This is the housing of a robot arm's elbow joint, 204 N m at peak. It holds motor and reducer and joins the upper arm at a right angle.

Datum is the joint's face, on its axis. The reducer and motor flanges, 107.9 mm across, seat 17 mm deep, with twelve M4 screws on a 98 mm circle coming from the face. Behind them the motor is 84 mm across. A 110 mm round circuit board stands at 122 mm. A cap closes the far end on a seat that slopes 21°, crosses the axis at 116 mm and is highest toward the upper arm.

The upper arm's axis lies 66 mm from the face, and its housing mouth 86 mm from the joint's axis. Its spigot is 87.9 × 14 mm, with six M5 threads 7 mm in, at 30, 90, 140, 220, 270 and 330° from the face's direction. Cables pass between. Sixty a year.

Two hollow barrels meeting at a right angle suit a cored sand casting: A356, heat-treated, then machined from three sides, and turned about the branch's axis to drill and countersink its six radial screw holes. A block milled hollow would waste most of its metal.

The main barrel is 122 mm outside with a 4.5 mm wall, so the 110 mm board has 1.5 mm beside it where the sloping wall rises that high. Near the face a thick inner ring gives the seat and the M4 threads, and its 85 mm bore clears the motor. At peak each of the twelve screws holds 204 / (12 × 0.049) ≈ 350 N, which friction under the flange can take.

The branch is 104 mm outside, which leaves 8 mm round the 88 mm socket. That keeps almost 5 mm of metal under the countersunk heads. As bending, the peak torque puts about 1.5 kN on the worst M5. The core runs straight into the branch, so the cables have an open way.

The part in OpenSCAD (millimetres):

```openscad
// Elbow housing.

$fn = 96;
ROUND = 192;  // facets of the large radii
eps = 0.01;

LEAD_IN = 0.5;
CLEARANCE = 5.5;  // M5
SUNK_HEAD = 2.24;  // ISO 10642, times the thread

// Elbow
radius = 61;
wall = 4.5;
branch_z = 66;
slant_z = 116;  // where the cap's slanted seat crosses the axis
length = 156;
flange_d = 108;
seat = 17;  // of the motor can, behind the reducer's flange
ledge_z = 29;
ring_screws = [98, 4];  // circle, thread
can_d = 84;

// A spigot and its socket, locked by six radial countersunk screws; their uneven
// spacing lets it go together one way only, and their cones clock it.
plug_d = 88;
plug_depth = 14;
plug_m = 5;

CAP_SLANT = 21;
CAST_STOCK = 2;
LOCK_ANGLES = [30, 90, 140, 220, 270, 330];

branch_radius = 52;
branch_length = 86;


module turned(profile, facets = ROUND) {
    rotate_extrude($fn = facets) polygon(profile);
}

// Along x, from the axis of the housing.
module branch_cylinder(r, h) {
    translate([0, 0, branch_z]) rotate([0, 90, 0]) cylinder(r = r, h = h, $fn = ROUND);
}

// Goes down from z = 0, with room for the head above it.
module countersink(m, depth) {
    head = SUNK_HEAD * m / 2;
    hole = CLEARANCE / 2;
    turned([
        [0, -depth], [hole, -depth], [hole, hole - head],
        [head, 0], [head, 2], [0, 2]
    ], 96);
}

// The bore, lead-in and screw holes of a socket whose mouth is at z = 0.
module socket() {
    bore = plug_d / 2;
    turned([
        [0, -plug_depth - 0.5], [bore, -plug_depth - 0.5], [bore, -LEAD_IN],
        [bore + LEAD_IN, 0], [bore + LEAD_IN, 1], [0, 1]
    ]);
    for (angle = LOCK_ANGLES)
        rotate([0, 0, angle])
            translate([branch_radius - 0.3, 0, -plug_depth / 2])
                rotate([0, 90, 0])
                    countersink(plug_m, branch_radius - bore + 1);
}

module housing_outside() {
    difference() {
        union() {
            cylinder(r = radius, h = length + 20, $fn = ROUND);
            branch_cylinder(branch_radius, branch_length);
        }
        // The cap's seat; it rises toward the branch.
        translate([0, 0, slant_z])
            rotate([0, -CAP_SLANT, 0])
                translate([-200, -200, 0])
                    cube(400);
    }
}

// The cored room, with the lead-in at the reducer's flange.
module housing_room() {
    inside = radius - wall;
    neck = can_d / 2 + 0.5;
    mouth = flange_d / 2;
    end = slant_z + radius * tan(CAP_SLANT) + 1;

    corner = 2;
    slope = atan(2 / (inside - neck));
    corner_z = ledge_z + 1 + corner * tan((90 - slope) / 2);
    steps = 24;

    difference() {
        branch_cylinder(plug_d / 2 - CAST_STOCK, branch_length + 1);
        translate([0, 0, -1]) cylinder(r = radius, h = ledge_z + 3, $fn = ROUND);
    }
    turned(concat(
        [
            [0, -1], [mouth + LEAD_IN, -1], [mouth + LEAD_IN, 0], [mouth, LEAD_IN],
            [mouth, seat], [neck, seat], [neck, ledge_z - 1]
        ],
        [
            for (k = [0 : steps])
                let (a = (slope - 90) * (1 - k / steps))
                    [inside - corner + corner * cos(a), corner_z + corner * sin(a)]
        ],
        [[inside, end], [0, end]]
    ));
}

module housing() {
    difference() {
        housing_outside();
        housing_room();
        for (k = [0 : 11])
            rotate([0, 0, 15 + 30 * k])
                translate([ring_screws[0] / 2, 0, seat - eps])
                    cylinder(d = ring_screws[1], h = ledge_z + 2 - seat + eps);
        translate([branch_length, 0, branch_z]) rotate([0, 90, 0]) socket();
    }
}

housing();
```
